Inside a robot joint, a plate closes the motor's end and carries the rear bearing, brake and electronics. Datum: motor axis, z = 0 on the housing's seat face; angles from the wire side.

- The housing has a 94 mm bore below the seat, a 136 mm recess above it, and three M3 threads at radius 62, at 60, 180 and 300°.
- Bearing 25 × 37 × 7, from z = −1.5 to 5.5, with a wave washer 0.7 mm high behind its outer ring.
- A turning hub, 34 mm across, starts at z = 7.5. Its 27.6 mm nose reaches down to the bearing.
- M3 posts at radius 43, at 90, 210 and 330°, and at (61, −14). M3 screws at (31.5, 13) and (31.5, 41), M2 screws at (±7.5, −22.5).
- An M8 brake solenoid at radius 40.5, 155°, takes 116 N sideways.
- Wires pass at 0°, outside radius 55, and at 120°, outside radius 44.
- 2000 a year.

The bearing has to run true to the motor bore, so the plate is turned from 6061-T6, with bearing seat and spigot on the same axis. The holes and wire ways are then milled and tapped.

The disc is 135 mm across and 7 mm thick, which stays 0.5 mm under the turning hub. A spigot 1.5 mm long centres it in the 94 mm bore. The bearing seat ends in a thin lip, 33 mm inside, which backs the wave washer and clears the hub's nose by 2.7 mm all round.

Three plain 3.4 mm holes take the fixings into the housing. All other holes are tapped right through, so the posts, solenoid and sensor need no nuts underneath.

Two round scallops open the edge for wires. The one at 120° has a 24 mm radius and cuts in to radius 43.5, through the spigot as well, because the motor's leads rise there.

CAD program (CadQuery, mm):

```python
"""Shoulder carrier plate. Here z starts at the joint's output face, so the housing's seat face, the brief's z = 0, lies at z = 130.5."""

import math
import cadquery as cq

CLEAR = {2: 2.4, 2.5: 2.9, 3: 3.4, 4: 4.5, 5: 5.5, 6: 6.6, 8: 9, 10: 11}
LEAD_IN = 0.5
PLAY = 0.06
LIP = 1.5
SPRING_GAP = 0.7
STANDOFF_ANGLE, POST_ANGLE, LEAD_ANGLE, SOLENOID_ANGLE, READER_ANGLE = 60, 90, 120, 155, 270
READER_DEPTH, READER_EARS = 8, 15
HEAT_AT, HEAT_SCREWS = (31.5, 27), 28  # under the shoulders' bridges
SOLENOID_M, SOLENOID_PIN = 8, 5

disc, gap = 8, 5.5
wall = 4.5
gear_length = 50
stator, stack_length, turns = 94, 33, 7
bearing, seal = (25, 37, 7), (33, 4)
brake_room = 11
small_m = 3
standoff_r = 62
notch = 20

gear = disc + gap
web = gear + gear_length
front = web + seal[1] + LIP
floor = front + bearing[2]
trough = floor - turns  # the large motors' front end turns lie round the bearing's boss
stack = trough + 1 + turns
stack_top = stack + stack_length
star = stack_top + turns + 1
rear = star + brake_room
seat = rear + LIP
deck = seat + bearing[2]
carrier = standoff_r + wall + 1
post_r = stator / 2 - small_m - 1
tip = stator / 2 - 3
pin_r = tip - SOLENOID_PIN / 2 - 1
track = bearing[0] / 2 + 5.5
wire_way = notch / 2 + 1
tie_post = (standoff_r - 1, -wire_way - 3)


def polar(r, angle):
    return (r * math.cos(math.radians(angle)), r * math.sin(math.radians(angle)))


def circle_of(pcd, count, start=0):
    return [polar(pcd / 2, start + 360 * k / count) for k in range(count)]


def carrier_profile():
    b, s, lip, roof = bearing[1] / 2, (stator - PLAY / 2) / 2, bearing[1] / 2 - 2, deck - LIP + SPRING_GAP
    return [(b + LEAD_IN, rear), (s - 0.3, rear), (s, rear + 0.3), (s, seat), (carrier, seat), (carrier, deck), (lip, deck), (lip, roof), (b, roof), (b, rear + LEAD_IN)]


def carrier_scallops():
    """Centre and radius of the ways for the through wires and the motor's leads."""
    return [(polar(carrier - 2, 0), wire_way), (polar(stator / 2 + notch + 0.5, LEAD_ANGLE), notch + 4)]


def reader_screws():
    x, y = polar(track + 0.5 + READER_DEPTH / 2, READER_ANGLE)
    ears = [polar(r, READER_ANGLE + 90) for r in (-READER_EARS / 2, READER_EARS / 2)]
    return [(x + dx, y + dy) for dx, dy in ears]


def heat_screws():
    return [(HEAT_AT[0], HEAT_AT[1] + y) for y in (-HEAT_SCREWS / 2, HEAT_SCREWS / 2)]


def carrier_threads():
    """For the board's three posts, the post that the wires are tied to, and the heat block."""
    return circle_of(2 * post_r, 3, POST_ANGLE) + [tie_post] + heat_screws()


part = cq.Workplane("XZ").polyline(carrier_profile()).close().revolve(360, (0, 0, 0), (0, 1, 0))
for centre, r in carrier_scallops():
    part = part.cut(cq.Workplane("XY").moveTo(*centre).circle(r).extrude(deck + 1))

result = (
    part.copyWorkplane(cq.Workplane("XY", origin=(0, 0, deck)))
    .pushPoints(circle_of(2 * standoff_r, 3, STANDOFF_ANGLE)).hole(CLEAR[3])
    .pushPoints(carrier_threads()).hole(small_m)
    .pushPoints([polar(pin_r, SOLENOID_ANGLE)]).hole(SOLENOID_M)
    .pushPoints(reader_screws()).hole(2)
)
```
